Along each side of a sewer crawler's body a rail ties the foot of the camera lift to the machine. This is the left one, 300 a year. Datum: the middle axle, x forward, z up.

- Lift shaft at (-157, 80): 14 mm, with flats 8 mm apart lying at 63 degrees to x and 3 mm long. The rail must stop it turning: 11 N m at overload, plus 700 N along x.
- M4 screws into the saddle at (-131, 62), (-114.5, 59.5) and (-95, 63).
- M6 screw into the front block at (156.5, 54), in a recess 3 mm deep, open to the rear, from x 147 to 166.3 and z 36.7 to 76.3.
- On the rail itself: an M3 screw for a cable clip at (-29, 60.5), and an M5 screw with an outward sleeve at (48, 64).
- Behind the front block, stay above z 51, clear of the lid's screws.
- Wet, gritty, often knocked.

All the interfaces lie in one plane and the shaft's flats are 3 mm long, so a flat 3 mm plate does the job. I laser-cut it from 316 sheet and passivate it. The slot for the shaft is broached, because its flats must fit closely to keep play out of the lift. The M3 and M5 holes are tapped straight into the sheet.

The slot is the hard spot. The shaft's end chamfer leaves 2.5 mm of contact, and the flats reach 5.7 mm from the axis: 1.5 × 11,000 / (5.7² × 2.5) gives about 200 MPa at the edges. The thrust presses on one flat with 700 × sin 63°, or 620 N, and adds 620 / (11.4 × 2.5), or 22 MPa. Together that is about 225 MPa, a little over the yield of 316, some 205 MPa, so the slot's edges may dent and let in a little play. It still stops the shaft: yielding along their whole length, the flats hold 205 × 5.7² × 2.5, or nearly 17 N m, of which the thrust takes 0.2. I accept it only as a rare overload and would test it.

Just ahead of the foot the plate is about 31 mm deep. The thrust acts 11.5 mm above the plate's middle there, so torque and thrust together bend it with some 19 N m. With the thrust's direct stress that makes about 50 MPa beside the first M4 hole. The front end drops into the block's recess with its corners rounded.

The model, in build123d:

```python
"""Left rail, drawn flat from the middle axle: x is forward, y is up (the brief's z), and z runs inward from the outer face."""

from functools import cache
from math import copysign, cos, radians, sin
from build123d import *

PITCH = {2: 0.4, 2.5: 0.45, 3: 0.5, 4: 0.7, 5: 0.8, 6: 1, 8: 1.25}  # ISO 261 coarse
CLEARANCE = {2: 2.4, 2.5: 2.9, 3: 3.4, 4: 4.5, 5: 5.5, 6: 6.6}  # ISO 273 medium
BODY_FRONT = 147
FOOT, LINK_OFFSET, SPRING_FOOT, RAIL_SCREW, BLOCK_SCREW = (-157, 80), (62, -17), (-131, 62), (-114.5, 59.5), (156.5, 54)
LINK_FOOT = (FOOT[0] + LINK_OFFSET[0], FOOT[1] + LINK_OFFSET[1])
PLATE_T = 3
RAIL_BOTTOM = 53
RAIL_TOP = 73.5
RAIL_NOSE = 166
RAIL_NOSE_Z = (37, 76)
RAIL_EAR = 11
RAIL_CLIP = (-29, 60.5)
RAIL_STUD = (48, 64)
ARM_TILT = 63
FOOT_BUSH = (14, 16, 12, 22)
FOOT_FLATS = 8
AXES = {"x": Vector(1, 0, 0), "y": Vector(0, 1, 0), "z": Vector(0, 0, 1)}
ORIGIN = ((0, 0),)
DOWN = (Align.CENTER, Align.CENTER, Align.MAX)


def polar(r, angle, centre=(0, 0)):
    return centre[0] + r * cos(radians(angle)), centre[1] + r * sin(radians(angle))


def plane(axis, at):
    """The sketch plane square to an axis; it is drawn in (y, z), (x, z) or (x, y)."""
    return {"x": Plane.YZ.offset(at), "y": Plane.XZ.offset(-at), "z": Plane.XY.offset(at)}[axis]


def seats(axis, at, out, spots=ORIGIN):
    """Places on a face, with z along the axis (out > 0) or against it."""
    face = plane(axis, at)
    return [Plane(face.from_local_coords(spot), face.x_dir, AXES[axis] * copysign(1, out)).location for spot in spots]


def outline(corners):
    """A polygon; a third number rounds that corner."""
    with BuildSketch() as sketch:
        Polygon(*[c[:2] for c in corners], align=None)
        for x, y, radius in (c for c in corners if len(c) > 2):
            fillet(sketch.vertices().sort_by_distance((x, y, 0))[0], radius)
    return sketch.sketch


def discs(d, spots=ORIGIN):
    with BuildSketch() as sketch, Locations(*spots):
        Circle(d / 2)
    return sketch.sketch


def pad(axis, start, end, *sketches, mode=Mode.ADD):
    for sketch in sketches:
        extrude(plane(axis, start) * sketch, amount=abs(end - start), dir=AXES[axis] * copysign(1, end - start), mode=mode)


def bore(axis, start, end, d, spots=ORIGIN, lead=0):
    """Holes from the face at start, with a 45 degree lead-in."""
    with Locations(*seats(axis, start, start - end, spots)):
        Cylinder(d / 2, abs(end - start), align=DOWN, mode=Mode.SUBTRACT)
        if lead:
            Cone(d / 2, d / 2 + lead, lead, align=DOWN, mode=Mode.SUBTRACT)


def tapped(axis, start, end, d, spots=ORIGIN, pitch=None, through=False):
    """Threads at their major diameter; under a blind one the core hole goes on."""
    pitch = pitch or PITCH[d]
    bore(axis, start, end, d, spots)
    if not through:
        bore(axis, start, end + copysign(1.6 * pitch, end - start), d - pitch, spots)


def rail_outline():
    with BuildSketch() as sketch:
        add(outline([polar(RAIL_EAR, 220, FOOT), (-145, RAIL_BOTTOM, 12), (10, RAIL_BOTTOM, 20), (28, RAIL_BOTTOM + 4, 20), (70, RAIL_BOTTOM + 4, 20), (88, RAIL_BOTTOM, 20),
                     (BODY_FRONT + 0.5, RAIL_BOTTOM, 3), (BODY_FRONT + 0.5, RAIL_NOSE_Z[0], 2), (RAIL_NOSE, RAIL_NOSE_Z[0], 3.5), (RAIL_NOSE, RAIL_NOSE_Z[1], 3.5),
                     (95, RAIL_NOSE_Z[1], 10), (84, RAIL_TOP, 10), (-95, RAIL_TOP, 60), polar(RAIL_EAR, 74, FOOT)]))
        with Locations(FOOT):
            Circle(RAIL_EAR)
        add(foot_slot(), mode=Mode.SUBTRACT)
        add(discs(CLEARANCE[4], [SPRING_FOOT, RAIL_SCREW, LINK_FOOT]), mode=Mode.SUBTRACT)
        add(discs(CLEARANCE[6], [BLOCK_SCREW]), mode=Mode.SUBTRACT)
    return sketch.sketch


def foot_slot():
    """Keeps the lift shaft from turning."""
    with BuildSketch() as sketch, Locations(FOOT):
        Circle(FOOT_BUSH[0] / 2)
        Rectangle(20, FOOT_FLATS, rotation=ARM_TILT, mode=Mode.INTERSECT)
    return sketch.sketch


@cache
def make_left_rail():
    with BuildPart() as rail:
        pad("z", 0, PLATE_T, rail_outline())
        tapped("z", PLATE_T, 0, 3, [RAIL_CLIP], through=True)
        tapped("z", PLATE_T, 0, 5, [RAIL_STUD], through=True)
    return rail.part


result = make_left_rail()
```
